- Drives a servo's output gear, the most heavily loaded mesh: 53 N·mm on this pinion at stall.
- Datum: pin axis, at the face that the part stands on, z up.
- Runs on a fixed, hardened pin of 1.2 mm, greased.
- Carries a steel wheel at its lower end, z = 0 to 1.4, bore 2.400 to 2.406 mm. The wheel is pressed on from below and must not slip.
- Output gear, 5.85 mm away: 31 teeth, module 0.3, 20°, shift -0.5, hardened to 48 HRC, z = 1.8 to 4.2, able to rise 0.15. It slides into mesh from above during assembly. Ratio 3.875.
- Above: a 0.1 mm shim under a ceiling at z = 5.9, with 0.15 mm of end play to be left.
- Housing radius round the pin: 1.9 mm.
- Need: 50,000 a year.

Eight teeth follow from the ratio. Their flanks see about 1,380 MPa at stall, so the pinion is 16MnCr5, turned and hobbed while soft and then case-hardened. A shift of +0.5 takes off most of the undercut and leaves 0.36 mm of wall between root and running bore.

The teeth run the full 5.65 mm. Over the lowest 1.4 mm they are turned down to a 2.45 mm collar, whose tooth tips bite into the wheel's bore.

That press can close the pinion's bore by up to 0.05 mm. A plain 1.23 mm bore would shrink to 1.18 mm and seize on the 1.2 mm pin. The lowest 1.6 mm is therefore opened to 1.3 mm, and the part runs on the 4 mm above. The bore is too small for us to grind after hardening, so it may be up to 0.02 mm over size.

A 0.3 mm chamfer on the upper tooth ends guides the output gear into mesh.

CAD program (CadQuery, mm):

```python
"""Third pinion. The steel wheel squeezes the collar, so the bore is relieved there and runs on the pin only above it"""

import math
import cadquery as cq

LEAD_IN = 0.3
CEILING_Z = 25.6
MODULE = 0.3
PINION_TEETH = {1: 7, 2: 8, 3: 9, 4: 8}
SHIFT = {1: 0.55, 2: 0.5, 3: 0.5, 4: 0.5}  # plus on the pinion, against undercut; minus on the wheel
PINION_ADDENDUM = 1.4  # in modules: short of a pointed tip, with a contact ratio over 1.2 in every stage
WHEEL_Z = {1: 17.0, 2: 18.2, 3: 19.7, 4: 21.5}  # each at the bottom of its end play
WHEEL_T = {1: 0.8, 2: 1.0, 3: 1.4, 4: 2.4}
WHEEL_BORE = {1: 2.4, 2: 2.6, 3: 2.4}
PRESSURE_ANGLE = 20
COLLAR_PRESS = {1: 0.02, 2: 0.035, 3: 0.05}  # the toothed collar is this much larger than its wheel's bore, at most
COLLAR_BORE, COLLAR_BORE_L = 1.3, WHEEL_T[3] + 0.2  # relief in the bore of pinion 3
END_PLAY, CLUSTER_PLAY = 0.15, 0.1  # of the output and of the middle stack; of cluster 2 between bush and output gear
BORE_LEAD_IN = 0.15  # as much as a pinion's rim has room for
PINION_TIP_R = {k: MODULE * (PINION_TEETH[k] / 2 + PINION_ADDENDUM) for k in SHIFT}
PIN_D = 1.2
RUNNING_PLAY = 0.03
RUNNING_BORE = {1: PIN_D + RUNNING_PLAY, 2: 1.6, 3: PIN_D + RUNNING_PLAY}
SHIM_T = 0.1
PINION_TOP = {1: WHEEL_Z[3], 2: WHEEL_Z[4] - CLUSTER_PLAY, 3: CEILING_Z - SHIM_T - END_PLAY}


def gear_outline(teeth, shift, tip_r):
    """Involute teeth, one of them on +X."""
    alpha, pitch_r = math.radians(PRESSURE_ANGLE), MODULE * teeth / 2
    base_r, root_r = pitch_r * math.cos(alpha), pitch_r - MODULE * (1.25 - shift)
    half = MODULE * (math.pi / 2 + 2 * shift * math.tan(alpha)) / (2 * pitch_r) + math.tan(alpha) - alpha
    start_r = max(base_r, root_r)
    flank = []
    for r in (start_r + (tip_r - start_r) * f for f in (0, 0.1, 0.3, 0.6, 1)):
        roll = math.acos(min(base_r / r, 1))
        flank.append((r, half - math.tan(roll) + roll))
    step, foot = 2 * math.pi / teeth, flank[0][1]

    def at(r, angle):
        return r * math.cos(angle), r * math.sin(angle)

    outline = cq.Workplane("XY").moveTo(*at(root_r, -foot))
    for k in range(teeth):
        mid = k * step
        if start_r > root_r:
            outline = outline.lineTo(*at(start_r, mid - foot))
        outline = (
            outline.spline([at(r, mid - a) for r, a in flank[1:]], includeCurrent=True)
            .threePointArc(at(tip_r, mid), at(tip_r, mid + flank[-1][1]))
            .spline([at(r, mid + a) for r, a in flank[-2::-1]], includeCurrent=True)
        )
        if start_r > root_r:
            outline = outline.lineTo(*at(root_r, mid + foot))
        outline = outline.threePointArc(at(root_r, mid + step / 2), at(root_r, mid + step - foot))
    return outline.close()


def pinion_teeth(stage):
    return gear_outline(PINION_TEETH[stage], SHIFT[stage], PINION_TIP_R[stage])


def lead_in(x, y, z, d, depth, down=True):
    """The cone that chamfers the mouth of an upright hole."""
    wide, narrow = d / 2 + depth, d / 2
    if down:
        return cq.Solid.makeCone(narrow, wide, depth, cq.Vector(x, y, z - depth))
    return cq.Solid.makeCone(wide, narrow, depth, cq.Vector(x, y, z))


def drill_point(d):
    return d / 2 / math.tan(math.radians(59))


def tooth_ends(stage, length):
    """The top of a pinion's blank as (radius, height), chamfered for the wheel that slides into mesh from above."""
    return [(PINION_TIP_R[stage], length - LEAD_IN), (PINION_TIP_R[stage] - LEAD_IN, length)]


def pinion_profile(cluster):
    """The turned blank of a cluster's pinion as (radius, height): collar with its lead-in, then the full teeth."""
    collar_r, tip_r = (WHEEL_BORE[cluster] + COLLAR_PRESS[cluster]) / 2, PINION_TIP_R[cluster + 1]
    return [(collar_r - 0.08, 0), (collar_r, 0.15), (collar_r, WHEEL_T[cluster]), (tip_r, WHEEL_T[cluster]), *tooth_ends(cluster + 1, PINION_TOP[cluster] - WHEEL_Z[cluster])]


def hobbed(stage, profile, bore, entered_from_above=False):
    """A pinion cut from its turned blank, with a lead-in at the end of the bore where its shaft enters."""
    length = profile[-1][1]
    return (
        cq.Workplane("XZ")
        .polyline([(bore / 2, 0), *profile, (bore / 2, length)])
        .close()
        .revolve(360, (0, 0, 0), (0, 1, 0))
        .intersect(pinion_teeth(stage).extrude(length))
        .cut(lead_in(0, 0, length if entered_from_above else 0, bore, BORE_LEAD_IN, down=entered_from_above))
    )


def pinion(cluster):
    """A cluster's pinion, which runs on its own bore; the teeth run on through the collar and bite into the wheel"""
    return hobbed(cluster + 1, pinion_profile(cluster), RUNNING_BORE[cluster], entered_from_above=cluster == 2)


relief = (
    cq.Workplane("XZ")
    .polyline([(0, 0), (COLLAR_BORE / 2, 0), (COLLAR_BORE / 2, COLLAR_BORE_L), (0, COLLAR_BORE_L + drill_point(COLLAR_BORE))])
    .close()
    .revolve(360, (0, 0, 0), (0, 1, 0))
)

result = pinion(3).cut(relief)
```
